Joins a robot arm's round foot to the top of a steel column. 200 a year; indoors, in sight and in reach of hands.

Datum: centre of the underside.
- Column head: milled flat, 222 wide, four M12 threads at ±94 / ±94 with 19 mm of thread, two 6 mm dowels at 0 / ±100 standing 8 proud.
- Arm foot: 186 across, with a spigot 136 across and 4 long; eight M10 threads, 20 deep, on a 158 circle starting at 22.5°; a hole for a 6 mm dowel at 79 / 0.
- The arm's cables hang down through the middle.
- A conduit ring with an M8 stud stands near the edge, at -68 / -102.
- The arm's base joint is bolted to this part first and hoisted on with it.
- An emergency stop tilts the joint with 1,250 N m.

Because the base joint arrives with the plate already on it, the two sets of screws go in from opposite sides. Eight M10 come from below, heads sunk 12, and four M12 from above, heads sunk 13. In a 35 mm plate that leaves 23 and 22 mm under the heads, so M12 x 40 screws use 18 of the column's 19 mm of thread.

Tilting over a corner, the worst M12 carries at most 1,250 / 0.266 = 4.7 kN, which is light for its size.

The plate is 220 square, milled from 6061 in two set-ups, one for each side. Its 136 bore centres the foot and passes the cables. One dowel hole on top clocks the arm, and two below place the plate on the column. The M8 thread for the conduit ring is 12 deep. The corners have 4 mm radii, and the top edge is broken 0.4 for hands.

The part in OpenSCAD (millimetres):

```openscad
// Arm plate.

$fn = 96;

PITCH_8 = 1.25;
CLEAR_10 = 11;  // ISO 273 medium
CLEAR_12 = 13.5;
COUNTERBORE_10 = 18;
COUNTERBORE_12 = 20;
SLIP = 0.04;
TIGHT = 0.02;
EDGE_BREAK = 0.4;  // on cut edges that a hand meets
FOOT_PILOT = 136;
FOOT_PCD = 158;
FOOT_SCREWS = 8;
DOWEL = 6;
PLATE = 220;
PLATE_T = 35;
PLATE_R = 4;
PLATE_BOLTS = 188;
PLATE_DOWELS = 200;
CONDUIT_Y = -104;
CLIP_X = -68;
EPS = 0.01;

// Each hole has its mouth at z = 0, with z out of the metal.
module hole(d, depth) {
    translate([0, 0, -depth])
        cylinder(d = d, h = depth + EPS);
}

module counterbored(d, counter_d, counter_depth) {
    hole(d, PLATE_T + EPS);
    hole(counter_d, counter_depth);
}

module tapped(d, length, pitch) {
    hole(d, length);
    hole(d - pitch, length + 3 * pitch);
}

module circle_of(pcd, count, z = 0, start = 0, down = false) {
    for (k = [0 : count - 1])
        rotate([0, 0, start + 360 * k / count])
            translate([pcd / 2, 0, z])
                rotate([down ? 180 : 0, 0, 0])
                    children();
}

module corners(width, height, z = 0) {
    for (i = [-1, 1], j = [-1, 1])
        translate([i * width / 2, j * height / 2, z])
            children();
}

module plate_blank() {
    hull()
        corners(PLATE - 2 * PLATE_R, PLATE - 2 * PLATE_R) {
            cylinder(r = PLATE_R, h = PLATE_T - EDGE_BREAK);
            translate([0, 0, PLATE_T - EDGE_BREAK])
                cylinder(r1 = PLATE_R, r2 = PLATE_R - EDGE_BREAK, h = EDGE_BREAK);
        }
}

module arm_plate_holes() {
    corners(PLATE_BOLTS, PLATE_BOLTS, PLATE_T)
        counterbored(CLEAR_12, COUNTERBORE_12, 13);
    circle_of(FOOT_PCD, FOOT_SCREWS, 0, 22.5, down = true)
        counterbored(CLEAR_10, COUNTERBORE_10, 12);
    circle_of(FOOT_PCD, 1, PLATE_T)
        hole(DOWEL - TIGHT, 10);
    translate([CLIP_X, CONDUIT_Y + 2, PLATE_T])
        tapped(8, 12, PITCH_8);
    circle_of(PLATE_DOWELS, 2, 0, 90, down = true)
        hole(DOWEL + SLIP, 10);
}

difference() {
    plate_blank();
    translate([0, 0, -EPS])
        cylinder(d = FOOT_PILOT, h = PLATE_T + 2 * EPS, $fn = 360);
    arm_plate_holes();
}
```
